A key turns one of three pinions in a 100 mm chuck; the scroll passes that turn on to all three jaws at once. z is 0 at the chuck's face and negative behind it.

- Body: hub 39.98 across, in a chamber 71.4 across whose front wall is at z -15.
- Jaws: at 120°, 14 wide, soles at z -14.8. Their teeth reach z -18.5, are 2.8 thick and 6 apart.
- Pinions: 7 bevel teeth, module 2.5, 25° pressure angle, profile shift +0.25; axes at z -36.5, square to the chuck's axis. Teeth between radius 24.5 and 33.75.
- Cover: a sleeve, 40.2 to 47 across, supports the scroll from behind at z -27.2.
- Grip: about 4.3 kN a jaw, on at least two teeth. It must hold when the key is taken out.
- The chuck must run true.
- 500 a year.

To hold without the key, the spiral must be too flat to turn back. With 6 mm pitch and an inner wall that starts at 20.25 mm radius, its steepest angle is 2.7°, well within friction.

The land is 3 mm thick, which leaves a 3 mm groove for the 2.8 mm teeth, and makes two turns between hub and rim. A jaw tooth brings about 2.2 kN, 2.2 mm above the groove's floor. On 14 mm of land that bends it with some 230 MPa, so I use toughened 42CrMo4.

Spiral and bevel teeth are milled into a turned blank. Nitriding then hardens it with little distortion, so the spiral needs no grinding. Only the 40 mm bore is ground, to suit its own body's hub.

The back has 27 bevel teeth, so a turn of the key moves the jaws 6 x 7 / 27 = 1.6 mm. Their roots are rounded, by 1 mm at the outer end, for a ball cutter.

The model, in FreeCAD:

```python
"""Scroll."""

from math import acos, atan2, cos, degrees, hypot, pi, radians, sin, tan

import FreeCAD as App
import Part
from FreeCAD import Vector

PINIONS = (300, 60, 180)
CAVITY_Z = -15
HUB_D = 40
SCROLL_D, SCROLL_PITCH, SCROLL_START, SCROLL_TURNS, LAND_W = 71, 6, 21.75, 2, 3
SCROLL_FACE, SCROLL_FLOOR, SCROLL_RIM, SCROLL_BACK = CAVITY_Z - 0.05, -19, -23, -27
BEVEL_MODULE, PINION, CROWN, BEVEL_ANGLE, BEVEL_SHIFT, BEVEL_BACKLASH = 2.5, 7, 27, radians(25), 0.25, 0.14
BEVEL_IN, BEVEL_OUT, BEVEL_ROOT_R = 24.5, BEVEL_MODULE * CROWN / 2, 1
PINION_Z = -36.5


def polar(r, angle):
    return Vector(r * cos(radians(angle)), r * sin(radians(angle)), 0)


def arc(*points):
    return Part.Arc(*points).toShape()


def flank(module, teeth, shift, thinner, low, high, angle):
    """Points (radius, half the tooth's angle) up an involute flank."""
    base = module * teeth / 2 * cos(angle)
    at_base = (pi / 2 + 2 * shift * tan(angle) - thinner / module) / teeth + tan(angle) - angle
    radii = [low + (high - low) * (k / 4) ** 1.5 for k in range(5)]
    return [(r, degrees(at_base - tan(acos(base / r)) + acos(base / r))) for r in radii]


def between_flanks(points, root):
    """The outline between a flank (radius, angle) and its mirror image, where root rounds the inner corners."""
    side = [polar(*p) for p in points]
    curve = Part.BSplineCurve()
    curve.interpolate(side)
    edge = curve.toShape()

    # the root's arc touches the flank and the straight bottom
    low, high = edge.ParameterRange
    for _ in range(50):
        t = (low + high) / 2
        touch, way = edge.valueAt(t), edge.tangentAt(t)
        centre = touch + Vector(way.y, -way.x, 0) * root
        if centre.x < side[0].x + root:
            low = t
        else:
            high = t
    foot = centre - Vector(root, 0, 0)
    middle = (touch - centre) + (foot - centre)
    middle.normalize()
    curve.segment(t, curve.LastParameter)

    half = [curve.toShape(), arc(touch, centre + middle * root, foot)]
    other = [e.mirror(Vector(0, 0, 0), Vector(0, 1, 0)) for e in reversed(half)]
    bottom = Part.makeLine(foot, Vector(foot.x, -foot.y, 0))
    top = arc(side[-1], Vector(points[-1][0], 0, 0), Vector(side[-1].x, -side[-1].y, 0))
    return Part.Wire(half + [bottom] + other + [top])


def tooth_gap(module, teeth, shift, thinner, dedendum, angle, root):
    low, high = (module * (teeth / 2 + shift + k) for k in (-dedendum, 1.15))
    return between_flanks([(r, 180 / teeth - a) for r, a in flank(module, teeth, shift, thinner, low, high, angle)], root)


def bevel_section(teeth, mate, shift):
    """One tooth space of a straight bevel gear about z, at its outer end; the cones' apex is the origin."""
    cone, reach = atan2(teeth, mate), BEVEL_MODULE * hypot(teeth, mate) / 2
    back = App.Placement(Vector(0, 0, reach / cos(cone)), App.Rotation(Vector(0, 1, 0), degrees(cone)))
    gap = tooth_gap(BEVEL_MODULE, teeth / cos(cone), shift, BEVEL_BACKLASH, 1.15, BEVEL_ANGLE, BEVEL_ROOT_R)
    return gap.transformed(back.toMatrix())


def bevel_gap(teeth, mate, shift):
    gap = bevel_section(teeth, mate, shift)
    ends = []
    for k in (0.68, 1.06):
        end = gap.copy()
        end.scale(k, Vector(0, 0, 0))
        ends.append(end)
    return Part.makeLoft(ends, True, True)


def tip_cone(teeth, mate, shift):
    """Radius over height of a bevel gear's tip cone; the teeth are stubbed to 0.85 module."""
    return tan(atan2(teeth, mate) + atan2(2 * (0.85 + shift), hypot(teeth, mate)))


def spiral(angle, offset=0):
    """A point on the middle of the scroll's land, or offset outward from it."""
    return polar(SCROLL_START + SCROLL_PITCH * angle / 360 + offset, angle)


def spiral_arcs(start, end, offset=0):
    count = round(abs(end - start) / 30)
    return [arc(*(spiral(start + (end - start) * (k + t) / count, offset) for t in (0, 0.5, 1))) for k in range(count)]


CROWN_GEAR = (CROWN, PINION, -BEVEL_SHIFT)
CROWN_SLOPE = tip_cone(*CROWN_GEAR)
SCROLL_OUTSIDE = [(BEVEL_IN, PINION_Z + BEVEL_IN / CROWN_SLOPE), (BEVEL_OUT, PINION_Z + BEVEL_OUT / CROWN_SLOPE), (BEVEL_OUT, SCROLL_RIM)]
SCROLL_OUTSIDE += [(SCROLL_D / 2 - 0.3, SCROLL_RIM), (SCROLL_D / 2, SCROLL_RIM + 0.3), (SCROLL_D / 2, SCROLL_FLOOR)]
SCROLL_INSIDE = [(BEVEL_IN, SCROLL_BACK), (HUB_D / 2 + 0.3, SCROLL_BACK), (HUB_D / 2, SCROLL_BACK + 0.3), (HUB_D / 2, SCROLL_FLOOR)]


def spiral_land():
    end, half = 360 * SCROLL_TURNS, LAND_W / 2
    edges = spiral_arcs(0, end, -half)
    edges.append(arc(spiral(end, -half), spiral(end) + Vector(0, half, 0), spiral(end, half)))
    edges += spiral_arcs(end, 0, half)
    edges.append(arc(spiral(0, half), spiral(0) - Vector(0, half, 0), spiral(0, -half)))
    return Part.Face(Part.Wire(edges))


outline = [Vector(r, 0, z) for r, z in SCROLL_OUTSIDE + SCROLL_INSIDE[::-1]]
body = Part.Face(Part.makePolygon(outline + outline[:1])).revolve(Vector(0, 0, 0), Vector(0, 0, 1), 360)
land = spiral_land().translated(Vector(0, 0, SCROLL_FLOOR)).extrude(Vector(0, 0, SCROLL_FACE - SCROLL_FLOOR))
scroll = body.fuse(land).removeSplitter()

gap = bevel_gap(*CROWN_GEAR).translated(Vector(0, 0, PINION_Z))
gaps = [gap.rotated(Vector(0, 0, 0), Vector(0, 0, 1), PINIONS[0] + 360 * k / CROWN) for k in range(CROWN)]
result = scroll.cut(gaps).removeSplitter()
Part.show(result)
```
